When a plug is locked, the socket's rim must seal against the plug's flange in water 1 m deep. Design the seal between them for 200,000 plugs a year.

The datum is the flange's front face where it meets the hub. The hub has a groove of 54 mm root diameter, 2 mm wide, open outward; its front edge is 56.1 mm across. The flange reaches 68 mm and slopes back 1.4° towards its edge. The socket's rim can come as near as 3 mm to the datum. A keyway cuts the rim out to 32.6 mm radius, so only rubber outside that can seal. During assembly, lugs 68.5 mm apart pass over the seal.

The user draws the rim in by hand with a turning ring, so aim for about 200 N. Sun, rain and frost are normal, and the seal must stay on the plug when it is unplugged.

Sun and frost call for EPDM, and the low push for a soft grade, 40 Shore A. It is compression moulded and parted at the edges of its back, so the sealing lip has no flash.

The body is 2 mm thick with a 53.2 mm bore. Stretched 1.5% into the groove, it holds itself on. Its back follows the flange's 1.4° slope.

Only a narrow lip meets the rim. It is moulded from radius 32.5 to 33.7 mm and moves out about 0.3 mm when stretched on, which puts all of it outside the keyway and still inside the lugs at 34.25 mm. With its rounded edges it covers about 250 mm²; I estimate 200 N at 0.6 mm of squeeze, to be tested.

The lip stands 4 mm above the datum. A rim as near as 3 mm squeezes it by a quarter.

The part in OpenSCAD (millimetres):

```openscad
// Face gasket.

$fn = 180;

DRAFT = 0.6;
EDGE_R = 0.6;
FLANGE_DRAFT = 1.4;
GASKET_R = 33.7;
GASKET_Z = -3;
GASKET_T = 2;
GASKET_SEAT_R = 27;
GASKET_STRETCH = 0.4;
LIP_R = 32.5;
LIP_FOOT_R = 31.4;
LIP_Z = 1;
ARC_STEPS = 12;

function lean(length, angle = DRAFT) = abs(length) * tan(angle);

function unit(v) = v / norm(v);

// The arc of a radius that rounds corner p between its neighbours a and b
function fillet(a, p, b, radius) =
    let (
        u = unit(a - p),
        v = unit(b - p),
        w = unit(u + v),
        half = acos(u * v) / 2,
        centre = p + w * radius / sin(half),
        middle = atan2(-w[1], -w[0]),
        sweep = sign(cross(u, v)) * (180 - 2 * half)
    )
    [for (i = [0 : ARC_STEPS])
        let (angle = middle + sweep * (0.5 - i / ARC_STEPS))
        centre + radius * [cos(angle), sin(angle)]];

// A half section about the axis; corners: [r, z, radius], radius 0 for a sharp one
module section(corners) {
    n = len(corners);
    points = [for (c = corners) [c[0], c[1]]];
    polygon([for (i = [0 : n - 1])
        each corners[i][2] == 0
            ? [points[i]]
            : fillet(points[(i + n - 1) % n], points[i], points[(i + 1) % n], corners[i][2])]);
}

// EPDM of 40 Shore A; the socket's rim presses on a narrow lip, so that a hand can turn the ring
bore_r = GASKET_SEAT_R - GASKET_STRETCH;
back = -lean(GASKET_R - GASKET_SEAT_R, FLANGE_DRAFT);
top = LIP_Z - GASKET_Z;

module gasket() {
    rotate_extrude()
        section([
            [bore_r, 0, 0],
            [GASKET_R, back, 0],
            [GASKET_R, top, 0.3],
            [LIP_R, top, 0.3],
            [LIP_FOOT_R, GASKET_T, EDGE_R],
            [bore_r, GASKET_T, 0]
        ]);
}

gasket();
```
